Please design the outer half of a right-hand mecanum wheel, 60 mm across, for an indoor robot car. The axle is z, with z = 0 in the middle of the tread and +z outward.

Nine rollers stand 40° apart. The first has its middle at (24.25, 0, 0) and its axis along (0, 1, 1). Rollers are 11.5 thick in the middle, 8.6 at the ends and 25.2 long. Their steel pins are 2 x 32, and must stand in your half unaided while the rollers are slid on.

The inner half meets yours at z = −7, with a centring rim of 34.4 bore, 1 deep, and a lug 3 wide and 1.5 high at 180°. Its 10 mm hub bears on you at z = 0. Five 2.2 x 8 tapping screws come through on a 13.8 radius, the first at 0°, and end at z = −1. From outside, a 29.5 mm cap sinks in to z = 14.8; its 7 mm foot rests at z = 7, and a 2.6 screw passes through the centre.

One roller may carry 5.2 N. Stay within z = 15, so that the car keeps its width of 179 mm. Quantity: 40,000 a year.

The slanted pins decide the shape. If their seats were round holes, the mould would need nine slanted pulls. I make them half-round pockets that open toward the inner side, so ABS can be moulded with one straight pull along the axle.

A pocket is 1.92 mm wide for the 2 mm pin. That 0.08 press holds the pin unaided over about 3 mm, after a short lead-in. The lobes round the pockets reach a radius of about 29.2, so the plastic stays some 0.8 mm off the floor.

Behind the 2.2 mm face the disc is cored out. A drum about 2 mm thick runs down to the joint at z = −7, with a slot for the lug. A 2 mm web at z = 0 takes the hub's pressure, and a 7.4 mm boss on it carries the cap's foot. Five bosses inside the drum have 1.87 mm holes, 7.3 deep, for the 6 mm of screw that enters them.

CAD program (build123d, mm):

```python
"""Outer half RH."""

from functools import cache
from math import acos, cos, degrees, radians, sin, tan
from build123d import *

WHEEL_W = 30
ROLLERS = 9
ROLLER_ANGLE = 45
ROLLER_CIRCLE = 24.25
ROLLER_L = 25
ROLLER_COLLAR_D = 4.4
ROLLER_PIN_D, ROLLER_PIN_L, ROLLER_END_PLAY = 2, 32, 0.2
PIN_PRESS = 0.08
PIN_LEAD_IN = 0.4
ROLLER_ROOM = (6.45, 5.05)  # clear radius at a roller's middle and at its end
LOBE_ROWS = [  # z; circle, angle and radius of a lobe; circle, angle and radius of a root
    (5.5, 23.2, 26.5, 3.1, 21.6, 46, 1.6),
    (7.8, 24.5, 24, 4.1, 22.4, 47, 1.4),
    (10.3, 24.8, 23, 4.4, 23, 48, 1.2),
    (12.4, 24.8, 23.3, 4, 22.7, 47.6, 1.6),
    (13.8, 24.3, 23.8, 3.1, 22, 47, 2.4),
    (14.6, 22.9, 24.3, 2.6, 21.1, 46.5, 3.6),
    (15.1, 20.2, 24.8, 2.6, 19.9, 46, 5),
]
DRUM_R, DRUM_END, WEB_Z, WHEEL_WALL = 17.3, -7, 0, 2
GROOVE_R, GROOVE_TOP = 20.9, 12.8  # coring behind the face
CAP_SEAT_R = 15
WHEEL_SCREWS, WHEEL_SCREW_CIRCLE, WHEEL_SCREW = 5, 13.8, (2.2, 8)
CAP_BOSS = (7.4, 7)
CENTRE_HOLE = 2.9
DRAFT = 0.6


def polar(radius, angle):
    return radius * cos(radians(angle)), radius * sin(radians(angle))


def turned(outline):
    """An outline of (radius, z) corners, revolved about z."""
    with BuildPart() as part:
        with BuildSketch(Plane.XZ):
            Polygon(*outline, align=None)
        revolve(axis=Axis.Z)
    return part.part


def pillar(d, root, tip, draft=DRAFT):
    """A round boss or core pin on the z axis: d across at its root, drafted toward its tip."""
    small = d / 2 - abs(tip - root) * tan(radians(draft))
    return turned([(0, root), (d / 2, root), (small, tip), (0, tip)])


def core_pin(d, tip, root):
    """A moulded hole on the z axis: d across at its narrow end."""
    return pillar(d, tip, root, -DRAFT)


def slab(x0, x1, y0, y1, z0, z1):
    return Solid.make_box(x1 - x0, y1 - y0, z1 - z0, Plane((x0, y0, z0)))


def roller_plane(s=0, hand=1):
    """Square to the first roller's axis, s from its middle."""
    axis = Vector(0, hand * cos(radians(ROLLER_ANGLE)), sin(radians(ROLLER_ANGLE)))
    return Plane(Vector(ROLLER_CIRCLE, 0, 0) + axis * s, x_dir=(1, 0, 0), z_dir=axis)


def arch(radius, reach, flare, funnel=0):
    """A half round that opens toward +y, so that the mould's core draws out of it. funnel: how much more each side opens beyond the throat."""
    with BuildSketch() as sketch:
        with BuildLine():
            ThreePointArc(polar(radius, -flare), (0, -radius), polar(radius, 180 + flare))
            side = [(radius + y * tan(radians(flare)) + more, y) for y, more in ((ROLLER_PIN_D / 2, 0), (reach, funnel))[not funnel:]]
            Polyline(polar(radius, 180 + flare), *[(-x, y) for x, y in side], *reversed(side), polar(radius, -flare))
        make_face()
    return sketch.sketch.face()


@cache
def roller_room(play):
    """What one roller and the end of its pin take out of a wheel half. A seat with play is a funnel, which finds its pin as the wheel is closed."""
    seat = ROLLER_L / 2 + 0.1 + ROLLER_END_PLAY
    pin_r, pin_end, funnel = (ROLLER_PIN_D + play) / 2, ROLLER_PIN_L / 2 + 0.15, PIN_LEAD_IN * (play > 0)
    levels = [(seat - 1, PIN_LEAD_IN), (seat, PIN_LEAD_IN), (seat + PIN_LEAD_IN, 0), (pin_end, 0)]
    with BuildPart() as pocket:
        loft([roller_plane(s) * arch(pin_r + more, 7, 1, 3 * funnel) for s, more in levels], ruled=True)
        with BuildSketch(Plane(roller_plane().origin, x_dir=roller_plane().y_dir, z_dir=(1, 0, 0))):
            wall = lambda s, more=0: (pin_r - 0.15 + (pin_end - s) * tan(radians(46)) + more, s)  # behind the pin's end, drafted to the axle
            Polygon((-2, seat - 1), wall(seat - 1, 3 * funnel), wall((seat + pin_end) / 2), wall(pin_end), (-2, pin_end), align=None)
        extrude(amount=ROLLER_COLLAR_D, both=True, mode=Mode.INTERSECT)
    with BuildPart() as room:
        loft([roller_plane(s) * arch(r, 9, 2) for s, r in zip((0, seat), ROLLER_ROOM)], ruled=True)
        add(pocket.part)
    return room.part


def roller_rooms(play):
    return [Rot(0, 0, 360 / ROLLERS * k) * roller_room(play) for k in range(ROLLERS)]


def lobed_outline(z, lobe_circle, lobe_angle, lobe_r, root, root_angle, root_r):
    """One level of a side plate: round lobes and round roots, joined by straight flanks."""
    pitch = 360 / ROLLERS
    rounds = [
        (Vector(*polar(radius, angle + k * pitch), z), r)
        for k in range(ROLLERS)
        for radius, angle, r in ((lobe_circle, lobe_angle, lobe_r), (root + root_r, root_angle, -root_r))
    ]
    flanks = []
    for (a, ra), (b, rb) in zip(rounds, rounds[1:] + rounds[:1]):
        out = (b - a).normalized().rotate(Axis.Z, -degrees(acos((ra - rb) / (b - a).length)))
        flanks.append(Edge.make_line(a + out * ra, b + out * rb))
    edges = []
    for flank, following in zip(flanks, flanks[1:] + flanks[:1]):
        edges += [flank, Edge.make_tangent_arc(flank @ 1, flank % 1, following @ 0)]
    return Face(Wire(edges))


@cache
def lobed_disc():
    """The side plate of a right-hand wheel half, still solid."""
    with BuildPart() as part:
        loft([lobed_outline(*level) for level in LOBE_ROWS])
        split(bisect_by=Plane.XY.offset(WHEEL_W / 2), keep=Keep.BOTTOM)
    return part.part


def wheel_screws():
    return [polar(WHEEL_SCREW_CIRCLE, 360 / WHEEL_SCREWS * k) for k in range(WHEEL_SCREWS)]


def drum_key(play):
    """The lug that clocks the two halves, midway between two screws."""
    return slab(-DRUM_R - 1, -CAP_SEAT_R + 0.5, -1.5 - play, 1.5 + play, -1.5 - play, 1.5 + play)


@cache
def outer_half_blank():
    face, web_top = WHEEL_W / 2, WEB_Z + WHEEL_WALL
    with BuildPart() as part:
        add(lobed_disc())
        add(turned([(0, 0), (GROOVE_R + 0.3, 0), (GROOVE_R, GROOVE_TOP), (0, GROOVE_TOP)]), mode=Mode.SUBTRACT)
        add(turned([(0, WEB_Z), (CAP_SEAT_R, WEB_Z), (CAP_SEAT_R + 0.2, DRUM_END), (DRUM_R - 0.5, DRUM_END), (DRUM_R - 0.2, DRUM_END + 0.3), (DRUM_R + 0.1, GROOVE_TOP + 0.5), (0, GROOVE_TOP + 0.5)]))
        add(turned([(0, CAP_BOSS[1]), (CAP_BOSS[0] / 2, CAP_BOSS[1]), (CAP_BOSS[0] / 2 + 0.2, web_top), (CAP_SEAT_R - 0.3, web_top), (CAP_SEAT_R, face - 0.5), (CAP_SEAT_R + 0.5, face + 0.01), (0, face + 0.01)]), mode=Mode.SUBTRACT)
        with Locations(*wheel_screws()):
            add(pillar(2.3 * WHEEL_SCREW[0], WEB_Z + 0.5, DRUM_END))
            add(pillar(0.85 * WHEEL_SCREW[0], DRUM_END, WEB_Z + 0.3), mode=Mode.SUBTRACT)
        add(core_pin(CENTRE_HOLE, WEB_Z, face), mode=Mode.SUBTRACT)
        add(Pos(0, 0, DRUM_END) * drum_key(0.1), mode=Mode.SUBTRACT)
    return part.part


@cache
def make_outer_half_rh():
    with BuildPart() as part:
        add(outer_half_blank())
        add(roller_rooms(-PIN_PRESS), mode=Mode.SUBTRACT)
    return part.part


result = make_outer_half_rh()
```
